- Holds one end of the stay that stops a cabinet door at 110°. One bracket is on the door's back and one on the cabinet, and both are the same piece.
- Datum: y = 0 is the steel sheet that carries the bracket, z = 0 the face on which the stay slides.
- The stay is a flat bar, 20 mm wide and 3 thick. It turns on a pin with an M6 shank, square to z = 0 and 22 mm from the sheet.
- On the cabinet, the flat part of the sheet runs only from z = -7.8 to -26.3.
- A 20 N push at the door's free edge, 589 mm from the hinge, meets the stay at a lever of 91 mm: 20 × 589 / 91 = 129 N. Up to 114 N of this acts sideways along the sheet. On the door, 95 N acts sideways and 87 N pulls the bracket off the sheet. A door that is swung hard adds a shock.
- Indoors, up to 40 °C. 1,200 a year.

The stay pulls parallel to its own face, so a simple angle works: one leg lies on the sheet, and the other stands out in the plane of the pull.

- **Material and process:** 3 mm S235, laser cut with one bend, which needs no tooling and welds readily to the panels. It is powder coated with them.
- **Outstanding leg:** it is 36 mm wide and loaded edgewise. At the bend, the sideways pull gives 114 N × 19 mm / (3 × 36² / 6 mm³) = 3.3 MPa, which is slight.
- **End:** the leg runs 10 mm past the pin, half the stay's width, so the stay bears on it all round the pivot. The corners are rounded to 10 mm.
- **Hole:** 6.2 mm, close on the M6 shank, so that the pin doesn't shift when the door hits its stop.
- **Welded leg:** it reaches 25 mm down and ends 1.3 mm before the cabinet's bend. About 17 mm of its height lies on the flat sheet there. This leg is the weaker one, as it is bent flatwise. On the door, one half of it, 18 mm wide, is drawn off the sheet with 95 N × 22 mm / 18 mm + 87 N / 2 = 160 N. With the welds in the middle of the flat part, 16 mm below z = 0, this gives 160 N × 16 mm / (18 × 3² / 6 mm³) = 95 MPa. S235 yields at 235 MPa, so a shock of about two and a half times the 20 N push starts to bend the leg. A swung door brings more than that. It weighs about 10 kg, and with its free edge at 1 m/s it carries 10 kg × (1 m/s)² / 6 = 1.7 J. The leg yields at a pull of 2.5 × 129 N = 320 N, so stay, door and sheets would have to give 2 × 1.7 J / 320 N = 11 mm, and they are too stiff for that. Welded in the middle, the leg therefore bends when the door is swung hard. It must instead have a fillet weld down each side, starting at the bend. On the door this cuts the lever to 6 mm and the stress to 160 N × 6 mm / 27 mm³ = 36 MPa. The leg then takes a pull of 850 N, at which 4 mm of give is enough. Whether the door gives that much is still to be tried.

CAD program (FreeCAD, mm):

```python
"""Stay bracket. An angle whose leg is welded on at y = 0; the stay slides over its face at z = 0."""

import math

import FreeCAD as App
import Part
from FreeCAD import Vector

STAY_W = 20
STAY_T = 3
STAY_PLAY = 0.2
STAY_BRACKET_W = 36
STAY_LEG = 25
STAY_REACH = 22


def holes(shape, d, places, reach=200):
    """Cuts through holes in a shape, square to the XY plane."""
    for x, y in places:
        shape = shape.cut(Part.makeCylinder(d / 2, 2 * reach, Vector(x, y, -reach)))
    return shape


def folded(leg, length, t, x):
    """The section of a strip bent at right angles, with an inside radius of its thickness."""
    r = 2 * t
    c = r * (1 - math.sqrt(0.5))  # middle of the outer bend, from the corner
    i = r - t * math.sqrt(0.5)  # middle of the inner bend, from the corner
    edges = [
        Part.LineSegment(Vector(x, 0, -leg), Vector(x, 0, -r)),
        Part.Arc(Vector(x, 0, -r), Vector(x, c, -c), Vector(x, r, 0)),
        Part.LineSegment(Vector(x, r, 0), Vector(x, length, 0)),
        Part.LineSegment(Vector(x, length, 0), Vector(x, length, -t)),
        Part.LineSegment(Vector(x, length, -t), Vector(x, r, -t)),
        Part.Arc(Vector(x, r, -t), Vector(x, i, -i), Vector(x, t, -r)),
        Part.LineSegment(Vector(x, t, -r), Vector(x, t, -leg)),
        Part.LineSegment(Vector(x, t, -leg), Vector(x, 0, -leg)),
    ]
    return Part.Face(Part.Wire([e.toShape() for e in edges]))


t = STAY_T
end = STAY_REACH + STAY_W / 2
bracket = folded(STAY_LEG, end, t, -STAY_BRACKET_W / 2).extrude(Vector(STAY_BRACKET_W, 0, 0))
corners = [
    e for e in bracket.Edges
    if e.CenterOfMass.y > end - 0.01 and abs(e.CenterOfMass.x) > STAY_BRACKET_W / 2 - 0.01
]
bracket = bracket.makeFillet(STAY_W / 2, corners)
bracket = holes(bracket, 6 + STAY_PLAY, [(0, STAY_REACH)])

result = bracket
Part.show(result)
```
